- Holds three M8 nuts (13 across flats, 6.8 high) at 61.5 mm pitch beneath fixed copper tabs, and stops them turning at 10 N·m.
- Datum: the middle nut's axis; z 0 is the tabs' underside.
- Each tab turns down into an upright whose face is at x -8.9, with an inside bend radius of 1.5.
- Screws reach down to z -14.5 at most.
- The bar slides lengthwise into a plastic channel, x -8.7 to 10.5, floor at z -15.5, room for y ±81.2.
- A sprung barb in the floor, 6 mm wide and 0.8 high, has its stop face at y -29.8 and must catch the bar.
- A second row has its uprights on the opposite side and is loaded from the same end.
- Up to 125 °C; UL 94 V-0; 40,000 a year.

The nuts must reach their places under tabs that are already bent, so one bar carries all three in together. It is moulded in glass-filled PPS, which is V-0 and stays stiff when hot.

Hexagon pockets 13.3 mm across flats let the nuts float and find their screws. Each corner presses square to a flat, about 3.5 mm from the flat's middle, so at 10 N·m it bears about 10000/(6 × 3.5) = 480 N. The nuts lie 0.3 mm below the tabs until the screws draw them up, so the plastic carries no clamping force. Wells 10 mm across go down to z -14.5 for the screw tips.

The bar is 162 x 18.8 x 15.2 mm and hollow beneath, with 2 mm outer walls. Cross ribs lie midway between the nuts, and the barb snaps behind one of them. Ribs and pockets are symmetrical end to end, so the same bar, turned round, serves the other row.

A 0.8 mm chamfer leads it under the tabs. A square edge would strike the inside of their bends.

The part in CadQuery (millimetres):

```python
"""Nut bar. The same bar serves both rows, turned end for end. Chamfers lead it under the tabs and clear their bends.

The origin is on the middle nut's axis, but z 0 here is 36.5 below the tabs' underside.
"""

import math

import cadquery as cq

EDGE_R = 1
RIB_Z = 36.2
THIN = 2
FLOOR = 1.5
FINE_DRAFT = 0.5
PITCH = 61.5
ROW_X = 20
TOP_Z = 38
BAR_L, BAR_X0, BAR_X1 = 162, 11.5, 30.3
SCREW_DEPTH = 16
WELL_D = 10
WELL_FLOOR = 1
NUT_PLAY = 0.3
LEAD_IN = 0.8
M8_FLATS = 13
M8_HEIGHT = 6.8
BAR_W, BAR_X, BAR_Z = BAR_X1 - BAR_X0, (BAR_X0 + BAR_X1) / 2, TOP_Z - SCREW_DEPTH - WELL_FLOOR
BAR_PARTING = RIB_Z - THIN
MAIN_NUT_Z = RIB_Z - M8_HEIGHT
NUT_CENTRES = [(0, -PITCH), (0, 0), (0, PITCH)]


def nut_hexagons(flats):
    # A hexagon at each nut, with two flats along the bar
    corner_r = flats / 2 / math.cos(math.radians(30))
    corners = [
        (corner_r * math.cos(math.radians(a)), corner_r * math.sin(math.radians(a)))
        for a in range(30, 390, 60)
    ]
    return cq.Sketch().push(NUT_CENTRES).polygon(corners + corners[:1]).reset()


def nut_bar_room():
    # The hollow underside of a nut bar, with a boss under each nut and a rib between two
    nut_floor = MAIN_NUT_Z - THIN
    slot_w = WELL_D + 2 * FLOOR
    slot_x = WELL_D / 2 + FLOOR - BAR_W
    profile = (
        cq.Sketch()
        .push([(BAR_X - ROW_X, 0)])
        .rect(BAR_W - 2 * THIN, BAR_L - 2 * THIN)
        .reset()
        .vertices()
        .fillet(EDGE_R)
        .reset()
        .push([(slot_x, y) for y in (-PITCH, 0, PITCH)])
        .slot(2 * BAR_W - slot_w, slot_w, mode="s")
        .reset()
        .push([(0, -PITCH / 2), (0, PITCH / 2)])
        .rect(2 * BAR_W, FLOOR, mode="s")
        .reset()
    )
    room = (
        cq.Workplane("XY", origin=(0, 0, BAR_Z))
        .placeSketch(profile)
        .extrude(RIB_Z - THIN - BAR_Z, taper=FINE_DRAFT)
    )
    # The bosses widen upwards from the nut floor
    boss_height = RIB_Z - nut_floor
    boss_flats = M8_FLATS + 2 * THIN + 2 * boss_height * math.tan(math.radians(FINE_DRAFT))
    bosses = (
        cq.Workplane("XY", origin=(0, 0, RIB_Z))
        .placeSketch(nut_hexagons(boss_flats))
        .extrude(-boss_height, taper=FINE_DRAFT)
    )
    return room.cut(bosses)


def nut_pockets():
    # Each nut floats in a hexagon that stops it turning, over a well for the screw's tip
    top = cq.Workplane("XY", origin=(0, 0, RIB_Z))
    pockets = top.placeSketch(nut_hexagons(M8_FLATS + NUT_PLAY)).extrude(
        MAIN_NUT_Z - RIB_Z, taper=FINE_DRAFT
    )
    wells = (
        cq.Workplane("XY", origin=(0, 0, RIB_Z))
        .pushPoints(NUT_CENTRES)
        .circle(WELL_D / 2)
        .extrude(TOP_Z - SCREW_DEPTH - RIB_Z, taper=FINE_DRAFT)
    )
    return pockets.union(wells)


parting = cq.Workplane("XY", origin=(BAR_X - ROW_X, 0, BAR_PARTING))
bar = (
    parting.rect(BAR_W, BAR_L)
    .extrude(BAR_Z - BAR_PARTING, taper=FINE_DRAFT)
    .union(parting.rect(BAR_W, BAR_L).extrude(RIB_Z - BAR_PARTING))
    .faces(">Z")
    .edges("not >X")
    .chamfer(LEAD_IN)
)

result = bar.cut(nut_bar_room()).cut(nut_pockets())
```
